- 720 needed a year, for the columns of an overhead robot beam.
- Stiffens the corner between a column's face and the plate at its foot or head.
- Datum: the corner line. The face is a 10 mm wall that rises over 2 m; the plate, 20 or 25 mm thick, reaches at least 210 mm out.
- A fillet weld runs along that corner and must not be interrupted.
- Anchors 150 mm out from the face pull the plate; the share of one stiffener is up to 10 kN.
- People walk past at floor level.
- Indoors, painted after welding.

This part carries 10 kN at 150 mm, or 1.5 kN m, into the column's wall.

A flat piece of 10 mm S355, laser-cut, does it. It reaches 190 mm along the plate, which leaves at least 20 mm for the weld round its end, and 330 mm up the face. At the face the joined height is 315 mm, so the bending stress is 1.5·10⁶ / (10 × 315² / 6) = 9 MPa.

The inner corner is cut off by 15 mm so that the column's own weld runs through. The outer end is 60 mm high and the top 25 mm wide. That avoids knife edges, which would burn away in welding. The edges get a 0.5 mm chamfer because people brush past them.

One shape serves foot and head, which suits 720 pieces a year.

CAD program (build123d, mm):

```python
"""Column gusset."""

import math
from functools import cache
from build123d import *

EDGE_BREAK = 0.5
GUSSET_T, GUSSET_H = 10, 330
LEAD_IN = 0.5
THREADS = {3: (0.5, 3.4, 5.5, 2.5, 6.5), 4: (0.7, 4.5, 7, 3, 8), 5: (0.8, 5.5, 8.5, 4, 10), 6: (1, 6.6, 10, 5, 11),
           8: (1.25, 9, 13, 6, 15), 10: (1.5, 11, 16, 8, 18), 12: (1.75, 13.5, 18, 10, 20), 16: (2, 17.5, 24, 14, 26),
           20: (2.5, 22, 30, 17, 33), 24: (3, 26, 36, 19, 40)}
FINE_THREADS = {18: (1,), 30: (1,)}  # size and pitch only
THREADS |= FINE_THREADS
Z = Vector(0, 0, 1)


def cutter(cut):
    """The room that one hole of a feature takes; it is drilled three pitches deeper than it is tapped, and 3 deeper than it is reamed."""
    r, point = cut.d / 2, math.tan(math.radians(31))
    if cut.kind in ("tap", "ream"):
        core, deep = pilot_drill(cut) / 2, cut.depth + 3 * (THREADS[cut.d][0] if cut.kind == "tap" else 1)
        return turned([(0, cut.above), (r, cut.above), (r, -cut.depth), (core, -cut.depth), (core, -deep), (0, -deep - core * point * (cut.d < 25))])
    if cut.kind == "drill":
        return turned([(0, cut.above), (r, cut.above), (r, -cut.depth), (0, -cut.depth - r * point)])
    if cut.kind == "chamfer":
        return turned([(0, 0), (r + LEAD_IN, 0), (r, -LEAD_IN), (0, -LEAD_IN)])
    if cut.kind == "seat":
        return turned([(0, cut.above), (r + LEAD_IN + cut.above, cut.above), (r, -LEAD_IN), (r, -cut.depth), (0, -cut.depth)])
    with BuildPart() as tool:
        with BuildSketch(Plane.XY.offset(-cut.depth)):
            SlotCenterToCenter(cut.run, cut.d) if cut.run else Circle(r)
        extrude(amount=cut.depth + cut.above)
    return tool.part


def pilot_drill(cut):
    """The drill that goes before a tap or a reamer."""
    return round(cut.d - (THREADS[cut.d][0] if cut.kind == "tap" else 0 if cut.kind != "ream" else 0.2 if cut.d < 13 else 0.5), 2)


def machine(cuts):
    for cut in cuts:
        tool = cutter(cut)
        add([cut.at * Pos(x, y) * tool for x, y in cut.spots], mode=Mode.SUBTRACT)


def turned(profile, cuts=()):
    """A body of revolution about z through (r, z) corners; a third number rounds that corner."""
    with BuildPart() as part:
        with BuildSketch(Plane.XZ) as sketch:
            Polygon(*[p[:2] for p in profile], align=None)
            for r, z, radius in (p for p in profile if len(p) == 3):
                fillet(sketch.vertices().sort_by_distance((r, z, 0))[0], radius)
        revolve(axis=Axis.Z)
        machine(cuts)
    return part.part


def break_edges(part, across=Axis.Z):
    """Chamfers a plate's cut edges on both sides."""
    levels = part.edges().group_by(across)
    chamfer(levels[0] + levels[-1], EDGE_BREAK)


def plate(outline, thickness, cuts=(), windows=(), corner=0, dressed=False):
    """A flat piece on z = 0; windows are (x, y, width, height, corner radius). A dressed one has its cut edges broken."""
    with BuildPart() as part:
        with BuildSketch() as sketch:
            Polygon(*outline, align=None)
            if corner:
                fillet(sketch.vertices(), corner)
            for x, y, w, h, r in windows:
                with Locations((x, y)):
                    RectangleRounded(w, h, r, mode=Mode.SUBTRACT)
        extrude(amount=thickness, dir=Z)
        if dressed:
            break_edges(part)
        machine(cuts)
    return part.part


def gusset(width, height, toe=25, snipe=15):
    return plate([(snipe, 0), (width, 0), (width, toe), (25, height), (0, height), (0, snipe)], GUSSET_T, dressed=True)


@cache
def make_column_gusset():
    return gusset(190, GUSSET_H, toe=60)


result = make_column_gusset()
```
